At the foot of each drone leg, a skid has to be joined crosswise. Measure from the skid's axis. The skid is a 10 mm tube, +0/-0.045, with 1 mm walls, and runs through the joint. The leg is a 16 mm tube square to it, with its end 15 mm above the axis. It leans 25° sideways when the drone stands. The floor is 9.25 mm below the skid's axis, and the joint must stay off it.

A hard landing puts 35 N on the leg. That may all come on one end of the skid, 135 mm from the joint, which makes 4.7 N m. Neither tube may turn or slide, and neither may be drilled here. Owners replace broken tubes with hex keys, and slide the new skid in by hand. Expect sun, grit and wet grass. Yearly need: 4,000.

Undrilled tubes that must be replaceable call for a clamp. One moulding in PA6-GF30, in its carbon-black grade for sunlight, does it: a socket for the leg, a sleeve for the skid, and a 1 mm slit that two screws draw shut. The slit opens the sleeve along its top and the socket up one side.

The sleeve is 33 mm long to resist the 4.7 N m. It is 14.5 mm across, with a 15.2 mm band in the middle, which stays 1.65 mm off the floor. The socket holds 16 mm of the leg.

This stiff plastic opens and shuts very little, so the skid's bore is held to 10 +0.07/-0.03. The skid then slides in by hand and still clamps. An M2.5 cap screw with a trapped nut crosses just above the skid and draws the sleeve shut. A thread-forming screw in a lug closes the socket. Two ribs inside back the cap screw's head and nut, and the space round them is cored out.

CAD program (CadQuery, mm):

```python
"""Tee."""

import math

import cadquery as cq

BOOM_D, ROD_D = 16, 10  # the leg; the skid
CLEAR_D = 2.7
NUT_AF = 5
LEAD_IN, DRAFT = 0.3, 0.5
TEE_SLEEVE_D, TEE_SLEEVE_L, TEE_D, TEE_H, TEE_SEAT = 14.5, 33, 19.6, 31, 15
TEE_RIM_D, TEE_RIM_H, TEE_WAIST = 21.5, 2, 13.2
TEE_BAND_D, TEE_BAND_L = 15.2, 13
TEE_CORE_D, TEE_CORE_FOOT, TEE_RIB_W, TEE_SLIT, TEE_SLIT_H = 13.6, 8.4, 5, 1, 13
LUG_Y, LUG_Z, LUG_D, LUG_SEAT, LUG_BACK = 11, 26, 6.4, 2.5, 6
LUG_PILOT_D = 2.15  # wider in filled nylon
SKID_BORE = ROD_D  # the skid slides in by hand, and the screw clamps it
TEE_SCREW_Z, TEE_SCREW_SEAT, HEAD_POCKET_D = 9.5, 6.5, 4.9


def both_halves(half):
    """An outline that is symmetric about X, from its upper half."""
    return half + [(x, -y) for x, y in reversed(half)]


def tee_core():
    """The hollow of the tee's socket: the leg's seat, and under it a way down between two ribs that back the screw's head and nut."""
    foot, top = TEE_CORE_FOOT / 2, TEE_CORE_D / 2
    wedge = (
        cq.Workplane("XZ")
        .polyline([(foot, 0), (top, TEE_SEAT), (-top, TEE_SEAT), (-foot, 0)])
        .close()
        .extrude(TEE_D, both=True)
    )
    ribs = (
        cq.Workplane("XY")
        .rarray(TEE_CORE_FOOT + TEE_RIB_W, 1, 2, 1)
        .rect(TEE_RIB_W, TEE_RIB_W)
        .extrude(TEE_SEAT, taper=2 * DRAFT)
    )
    seat = (
        cq.Workplane("XZ")
        .polyline([(0, TEE_SEAT), (BOOM_D / 2, TEE_SEAT), (BOOM_D / 2, TEE_H - LEAD_IN), (BOOM_D / 2 + LEAD_IN, TEE_H), (0, TEE_H)])
        .close()
        .revolve(360, (0, 0, 0), (0, 1, 0))
    )
    return (
        cq.Workplane("XY")
        .circle(top - 0.2)
        .extrude(TEE_SEAT, taper=-DRAFT)
        .intersect(wedge)
        .cut(ribs)
        .union(seat)
    )


body, rim, end = TEE_D / 2, TEE_RIM_D / 2, TEE_SLEEVE_L / 2
tee = (
    cq.Workplane("XZ")
    .polyline([(0, 0), (body, 0), (body, TEE_H - TEE_RIM_H - 0.5), (rim, TEE_H - TEE_RIM_H), (rim, TEE_H), (0, TEE_H)])
    .close()
    .revolve(360, (0, 0, 0), (0, 1, 0))
)
for s in (-1, 1):  # two facets run the socket out into the sleeve
    tee = tee.cut(
        cq.Workplane("XZ")
        .polyline([(s * TEE_WAIST / 2, 0), (s * rim, 0), (s * rim, TEE_SEAT + 4)])
        .close()
        .extrude(TEE_D, both=True)
    )
tee = tee.union(cq.Workplane("XZ").circle(TEE_SLEEVE_D / 2).extrude(TEE_SLEEVE_L / 2, both=True))
tee = tee.union(cq.Workplane("XZ").circle(TEE_BAND_D / 2).extrude(TEE_BAND_L / 2, both=True))  # the facets run on round the sleeve as a band

lug = cq.Workplane("YZ", origin=(0, LUG_Y, LUG_Z))
tee = tee.union(lug.circle(LUG_D / 2).extrude(LUG_SEAT, taper=2))
tee = tee.union(lug.circle(LUG_D / 2).extrude(-LUG_BACK, taper=2))
tee = tee.cut(cq.Workplane("YZ", origin=(LUG_SEAT, LUG_Y, LUG_Z)).circle(HEAD_POCKET_D / 2).extrude(TEE_D))
tee = tee.cut(tee_core())

skid_bore = (  # the skid's bore
    cq.Workplane("XY")
    .polyline(both_halves([(0, end), (SKID_BORE / 2 + LEAD_IN, end), (SKID_BORE / 2, end - LEAD_IN)]))
    .close()
    .revolve(360, (0, 0, 0), (0, 1, 0))
)
slit = (  # the slit that both screws draw shut
    cq.Workplane("YZ")
    .polyline([(-TEE_D, 0), (TEE_D, 0), (TEE_D, TEE_H), (0, TEE_H), (0, TEE_SLIT_H), (-TEE_D, TEE_SLIT_H)])
    .close()
    .extrude(TEE_SLIT / 2, both=True)
)
tee = tee.cut(skid_bore).cut(slit)

tee = tee.cut(lug.circle(CLEAR_D / 2).extrude(TEE_D))
tee = tee.cut(lug.circle(LUG_PILOT_D / 2).extrude(-TEE_D))

tee = tee.cut(cq.Workplane("YZ", origin=(0, 0, TEE_SCREW_Z)).circle(CLEAR_D / 2).extrude(TEE_D / 2, both=True))
tee = tee.cut(cq.Workplane("YZ", origin=(TEE_SCREW_SEAT, 0, TEE_SCREW_Z)).circle(HEAD_POCKET_D / 2).extrude(TEE_D))
nut_trap = (  # the trap for the nut
    cq.Workplane(cq.Plane(origin=(-TEE_SCREW_SEAT, 0, TEE_SCREW_Z), xDir=(0, 0, 1), normal=(-1, 0, 0)))
    .polygon(6, (NUT_AF + 0.1) / math.cos(math.pi / 6))
    .extrude(TEE_D)
)
tee = tee.cut(nut_trap)

result = tee
```
